- One of three ties, 120° apart, that clamp the stack of an immersed pump up against its head. 24,000 a year.
- Datum: pump axis, and the underside of the intake cup at z = 0.
- The cup is 113 mm outside with a 4 mm corner radius. Its 2 mm floor has a slot for this tie, radius 40.5 to 49.5 mm, 21 mm wide.
- The chambers above the cup are up to 112 mm outside.
- At the top the tie is pulled by an M6 stud at radius 58.6 mm. The stud's plain shank is 5.3 mm thick and starts at z = 129. It passes through a lug whose underside is at z = 149.
- Tension: 1.8 kN, held permanently.
- Everything must pass a 140 mm hole.
- Coolant at 60 °C. The tie must come off with hand tools.

The tie has to grip the cup from below without ears on it, so I bend a hook from 20 x 4 mm flat bar. It passes under the cup and ends in a toe that stands in the floor slot. The toe stops the hook from sliding outward, and it drops free once the nut is off.

The hook is the weak place. The cup's flat underside starts 6 mm inside the bar's centreline, so bending is 1,800 x 6 / 53 = about 200 MPa, plus 23 MPa of direct pull. Annealed 304 yields near 230 MPa, which leaves almost nothing. I ask for bright bar at about 400.

Both bends have a 4 mm inside radius, one bar thickness. The outer one fits the cup's corner.

The upper end is milled to a fork, and the stud is welded between its prongs. The stud then pulls within 0.1 mm of the bar's centreline. The prongs keep 59 mm², so they see 31 MPa. The bar stops 3 mm below the lug, which leaves travel for tightening.

CAD program (build123d, mm):

```python
"""Strap. The hook passes under the suction chamber, with its toe in a slot; the stud lies in a fork, on the line of pull.

Here z = 0 is the underside of the hook; the brief's datum, the underside of the cup, is at z = 4."""

from build123d import *

STACK_D = 111
SHEET = 1
STACK_BORE = STACK_D - 2 * SHEET
STRAP_W = 20
STRAP_H = 150
STRAP_T = 4
SUCTION_T = 2
TOE_R = 41
TOE_H = 13
SUCTION_CORNER = 4
SUCTION_R = STACK_BORE / 2 + SUCTION_T
STUD_Z = 133
STUD_WIRE = 5.3
CUT = Mode.SUBTRACT


def sheet_section(thickness, radius, *points):
    """Section of formed sheet; the metal lies to the left of the line."""
    with BuildSketch(Plane.XZ) as s:
        with BuildLine():
            FilletPolyline(*points, radius=radius)
            offset(amount=thickness, side=Side.LEFT)
        make_face()
    return s.sketch


outside = SUCTION_R + STRAP_T
with BuildPart() as p:
    extrude(sheet_section(STRAP_T, [2 * STRAP_T, SUCTION_CORNER + STRAP_T], (TOE_R, TOE_H), (TOE_R, 0),
                          (outside, 0), (outside, STRAP_H)), STRAP_W / 2, both=True)
    with BuildSketch(Plane.YZ):
        SlotCenterPoint((0, STRAP_H), (0, STUD_Z), STUD_WIRE)
    extrude(amount=STACK_D, mode=CUT)

result = p.part
```
